Between the note-pad bay and the clip bays of a desk tray stands a low divider. Measure back from the rear face of the tray's long divider, and up from this part's foot.

The long divider has a housing for its front end, 5.2 mm wide, 2.5 deep and 30.1 high. The back wall's inner face is at 91.5. The foot stands in a floor channel 5.2 wide; the floor's top is at height 1.5.

On the right, a clip divider 5 thick and 29.5 high meets it, centred at 45.75. Its end must reach 2.2 mm into the right face, and it is lowered in from above. The tops should be level.

On the left lies a 90 mm square pad in a bay 92 x 91.5 mm. A finger must be able to get at it from the rear clip bay, and loose clips should stay where they are. A hand pressing on the floor beside it can load it with up to 100 N. 500 a year.

The pad leaves no room for a finger in its own bay, so access has to come through this board. A notch 25 mm wide at the rear end opens onto the rear clip bay. It runs out through the board's end: a post left standing there would have short grain and snap. A sill 3 mm above the floor holds back a shallow layer of clips. The notch has an 8 mm root radius and a 5 mm rounded nose.

The board is 5 mm cherry strip, 29.5 mm high, sawn to length and routed on one face. At 93.4 mm long it enters the long divider by 2.2 mm and stops 0.3 mm short of the back wall, so it never holds the wall off.

The clip divider's housing is 5.2 mm wide and 2.5 deep, half the thickness. It runs the full height, which lets that divider drop in. The long edges are rounded by 1 mm to lead into the floor and suit the hand.

The part in OpenSCAD (millimetres):

```openscad
/*
Pad divider.

x runs back from the board's front end, which lies 2.2 mm in front of the long divider's rear face.
z runs up from the foot, and y = 0 is the right face. INNER_Y and BAY_Y count from the tray's centre line.
*/

$fn = 96;

WIDTH = 198;
HEIGHT = 50;
BOARD = 5; // walls and dividers
EASE = 1; // inner edges that a hand meets
INNER_Y = WIDTH / 2 - BOARD;
FIT = 0.2;
END_PLAY = 0.3; // a sawn end never bottoms
DEPTH = BOARD / 2;
HOUSING = BOARD + FIT;
ENTRY = DEPTH - END_PLAY;
FLOOR = 4;
LIP = 4; // wood under the groove that holds the floor in the tray's walls
FLOOR_TOP = LIP + FLOOR;
FLOOR_WEB = 2.5; // under the housings; gauged from the underside, it sets the dividers' height
FOOT = LIP + FLOOR_WEB; // where the dividers stand
REAR_BAY = INNER_Y - BOARD / 2;
BAY_Y = INNER_Y - REAR_BAY / 2; // middle of the rear bays
LOW_RIM = 36; // top of the low dividers, above the desk
LOW_HEIGHT = LOW_RIM - FOOT;
PAD_FRONT = BOARD / 2 - ENTRY;
PAD_LENGTH = REAR_BAY + ENTRY - END_PLAY;
// finger notch at the pad divider's rear end
FINGER = 25;
FINGER_ROOT = 8;
FINGER_NOSE = 5;
SILL = 3; // under the notch, to keep the clips in
SILL_TOP = FLOOR_TOP + SILL - FOOT;
eps = 0.01;

// Points of a quarter or other arc, from angle a to angle b.
function arc(centre, r, a, b, steps = $fn / 4) =
    [for (i = [0 : steps]) centre + r * [cos(a + (b - a) * i / steps), sin(a + (b - a) * i / steps)]];

// A divider's strip; its eased lower edges lead it into the floor's housing.
module eased_strip(length, height) {
    rotate([90, 0, 90])
        linear_extrude(length)
            offset(r = EASE) offset(delta = -EASE)
                square([BOARD, height]);
}

module divider() {
    intersection() {
        translate([0, BOARD, 0])
            rotate([90, 0, 0])
                linear_extrude(BOARD)
                    polygon(concat(
                        [[0, 0], [PAD_LENGTH, 0], [PAD_LENGTH, SILL_TOP]],
                        arc([PAD_LENGTH - FINGER + FINGER_ROOT, SILL_TOP + FINGER_ROOT], FINGER_ROOT, 270, 180),
                        arc([PAD_LENGTH - FINGER - FINGER_NOSE, LOW_HEIGHT - FINGER_NOSE], FINGER_NOSE, 0, 90),
                        [[0, LOW_HEIGHT]]
                    ));
        eased_strip(PAD_LENGTH, LOW_HEIGHT);
    }
}

module housing() {
    translate([BAY_Y - PAD_FRONT - HOUSING / 2, -eps, -HEIGHT])
        cube([HOUSING, DEPTH + eps, 2 * HEIGHT]);
}

difference() {
    divider();
    housing();
}
```
